- Short shaft in a robot's hand: takes torque from a mitre gear to the tool's reducer
- Datum: the point where the two mitre gears' axes cross; distances ahead of it, in mm
- Mitre gear: hub bore 25, from 21 to 42, on a low key 6 wide, 4 high and 18 long
- Spacer ring from 42 to 50, then a ball bearing with 25 bore from 50 to 71, held in the housing
- Reducer's input gear from 165 to 195: inside teeth of module 1, 22 teeth, 25°, closed at 195; it steadies that end
- The crossing shaft is 25 thick and ends 17 beside the datum; a shaft of 15 runs through it and on across the datum
- Gear, spacer and bearing go on from the gear's end
- 1,500 rpm; 27 N m rated, 48 N m at peak; in oil
- 800 a year

One seat of 25 mm, ground to m5, takes bearing, spacer and gear in a row from the gear's end, which starts 17 mm from the datum. A 32 mm shoulder behind the bearing stops the row. A circlip in front of the gear closes it, so the gear can't creep along its cone. The keyway lies wholly under the gear's hub.

From the shoulder the shaft stays 32 mm thick almost to the reducer, since nothing there needs a smaller size and it stays stiff over the 94 mm to the teeth. The teeth are 29 mm long and 24 mm over their tips, to match the reducer's gear. That gear is 30 mm deep and closed at its far end, so teeth of 30 mm would leave no gap for tolerances, and the shaft could press on it. They end 1 mm short of that. Before them a neck of 19 mm, just under the root, gives the hob 18 mm to run out. It is the weakest section, with 48,000 / 1,347 = 36 MPa at peak. 42CrMo4 suits both the ground seat and the cut teeth. The shaft is turned from bar.

CAD program (CadQuery, mm):

```python
"""A6 input shaft. Z runs along it from the gear's end, which lies 17 ahead of the brief's datum."""

import math
import cadquery as cq

LEAD_IN = 0.5


def polar(radius, angle):
    return radius * math.cos(math.radians(angle)), radius * math.sin(math.radians(angle))


PINION_WRIST = (1, 22)
PINION_PRESSURE = 25
SHAFT_CLIP = (23.9, 1.2)  # DIN 471: groove, thickness
KEY = (6, 4, 2.5)  # DIN 6885, the low form: width, height, depth in the shaft
KEY_LENGTH = 18
KEYWAY = 15  # middle of the keyway

MITRE_FRONT = 21
SHAFT_TIP = 17
D25 = 25.012
(d1, z1), (d2, z2), (d3, z3), (d4, z4) = [(D25, 54), (32, 130), (19, 148), (24, 177)]  # ends 1 short of the reducer gear's closed end


def half_gap(module, teeth, pressure, height):
    """Half the angle of an involute tooth gap, in radians, at a height above the pitch circle."""
    pitch, angle = module * teeth / 2, math.radians(pressure)
    there = math.acos(min(1, pitch * math.cos(angle) / (pitch + height)))
    return math.pi / (2 * teeth) + (math.tan(there) - there) - (math.tan(angle) - angle)


def pinion(workplane, module, teeth):
    """The section of an input pinion."""
    pitch = module * teeth / 2
    flank = [(pitch + h * module, math.degrees(half_gap(module, teeth, PINION_PRESSURE, h * module))) for h in (-0.85, 0, 1)]
    root = (pitch - 1.25 * module, flank[0][1] * 0.55)
    section = workplane.moveTo(*polar(root[0], -root[1]))
    for k in range(teeth):
        rise = [polar(r, k * 360 / teeth + a) for r, a in (root, *flank)]
        fall = [polar(r, (k + 1) * 360 / teeth - a) for r, a in (root, *flank)]
        section = (
            section.lineTo(*rise[0])
            .lineTo(*rise[1])
            .threePointArc(rise[2], rise[3])
            .lineTo(*fall[3])
            .threePointArc(fall[2], fall[1])
            .lineTo(*fall[0])
        )
    return section.close()


# The turned body, with a lead-in on every edge that stands out
body = (
    cq.Workplane("XZ")
    .polyline([
        (0, 0),
        (d1 / 2 - LEAD_IN, 0), (d1 / 2, LEAD_IN), (d1 / 2, z1),
        (d2 / 2 - LEAD_IN, z1), (d2 / 2, z1 + LEAD_IN), (d2 / 2, z2 - LEAD_IN), (d2 / 2 - LEAD_IN, z2),
        (d3 / 2, z2), (d3 / 2, z3),
        (d4 / 2 - LEAD_IN, z3), (d4 / 2, z3 + LEAD_IN), (d4 / 2, z4 - LEAD_IN), (d4 / 2 - LEAD_IN, z4),
        (0, z4),
    ])
    .close()
    .revolve(360, (0, 0, 0), (0, 1, 0))
)

# The groove of the shaft circlip
groove, thick = SHAFT_CLIP
clip_groove = (
    cq.Workplane("XY", origin=(0, 0, MITRE_FRONT - SHAFT_TIP - thick - 0.1))
    .circle(d1 / 2 + 1)
    .circle(groove / 2)
    .extrude(thick + 0.1)
)

# The keyway
width, height, depth = KEY
keyway = (
    cq.Workplane("YZ", origin=(25 / 2 - depth, 0, KEYWAY))
    .slot2D(KEY_LENGTH, width, 90)
    .extrude(height)
)

# All that lies around the pinion's teeth
tooth_gaps = pinion(cq.Workplane("XY", origin=(0, 0, z3)).circle(d4), *PINION_WRIST).extrude(z4)

result = body.cut(clip_groove).cut(keyway).cut(tooth_gaps)
```
